Hose leaves a turning cage reel by its open side through two steel eyes, and this part holds both eyes on the trolley's side frame. It shares two M6 frame bolts; taking the lower as zero, the upper lies 24 mm to the rear and 32 mm up, the inner eye's 14 mm stem, tapped M6, stands square to the frame at 30 mm to the rear and 33 mm down, and the outer eye, a stainless ring of 35 mm bore and 8 mm rod with its axis level and fore-and-aft, is centred 202 mm to the front and 23 mm down. The hose pulls either eye with up to 40 N in any direction, the cage turns 29 mm inboard of the bolted face, and 100 sets are built a year for work in the rain.

All the fixings lie in or beside one plane, so a flat plate does the job without a fold. It is laser cut from 5 mm stainless 304, to which the outer ring can be welded directly. The plate itself leaves about 24 mm to the turning cage. The outer ring reaches 28 mm inboard, but inside the rim of the cage's open side; it and the ends of the bolts come within about 12 mm of the cage.

The long arm to the outer eye decides the thickness. A sideways pull of 40 N acts 175 mm from the arm's root, where the plate is 57 mm high: 7,000 / 238 = 29 MPa. Toward the tip the load's lever shrinks, so the arm tapers to 22 mm.

The arm's lower edge runs just above the ring, which is welded under it and leaves its bore free for the hose. The inner stem is held by an M6 screw from behind, so it can be taken off when the cage has to come out. All three holes are 6.6 mm.

CAD program (build123d, mm):

```python
"""Guide plate. Shares two bolts of the side frame. Its inner eye takes the hose off the coil and lays it back; the outer one leads it past the turning cage.
x runs to the rear and y up; the lower bolt lies at x = 82.2, y = 683.1, and z = 0 is the bolted face"""

import math
from build123d import *

SEAM = 0.1  # root gap of the TIG welds
FRONT = -312
KNEE_Z = 160
LEAN = 37
SHELF_BOLTS = (655, 695)
GUIDE_T = 5
GUIDE_RING = (35, 8)
GUIDE_INNER = (112, 650)
GUIDE_OUTER = (-120, 660)
CLEAR = {2: 2.2, 2.5: 2.8, 3: 3.4, 4: 4.5, 5: 5.5, 6: 6.6, 8: 9}


def sin(degrees):
    return math.sin(math.radians(degrees))


def cos(degrees):
    return math.cos(math.radians(degrees))


def on_leg(length):
    """x and y on the axis of the frame's sloping tube, which the bolts cross, that far up from its bend."""
    return FRONT + length * sin(LEAN), KNEE_Z + length * cos(LEAN)


def outline(points, plane=Plane.XY):
    """A polygon; a third number rounds that corner."""
    with BuildSketch() as sketch:
        Polygon(*[p[:2] for p in points], align=None)
        for x, y, radius in (p for p in points if len(p) == 3):
            fillet(sketch.vertices().sort_by_distance((x, y, 0))[0], radius)
    face = sketch.sketch.face()
    return plane * (face if face.normal_at().Z > 0 else -face)


EYE_R = GUIDE_RING[0] / 2 + GUIDE_RING[1]

(inner_y, inner_z), (outer_y, outer_z), (top_y, top_z) = GUIDE_INNER, GUIDE_OUTER, on_leg(SHELF_BOLTS[1])
edge = outer_z + EYE_R + SEAM
with BuildPart() as plate:
    extrude(outline([(outer_y - 14, edge, 4), (outer_y + 40, edge, 30), (55, edge - 20, 30), (inner_y - 14, inner_z - 14, 10), (inner_y + 15, inner_z - 14, 10), (top_y + 14, top_z + 13, 10), (outer_y - 14, edge + 22, 6)]), GUIDE_T)
    with Locations(GUIDE_INNER, *[on_leg(s) for s in SHELF_BOLTS]):
        Hole(CLEAR[6] / 2)

result = plate.part
```
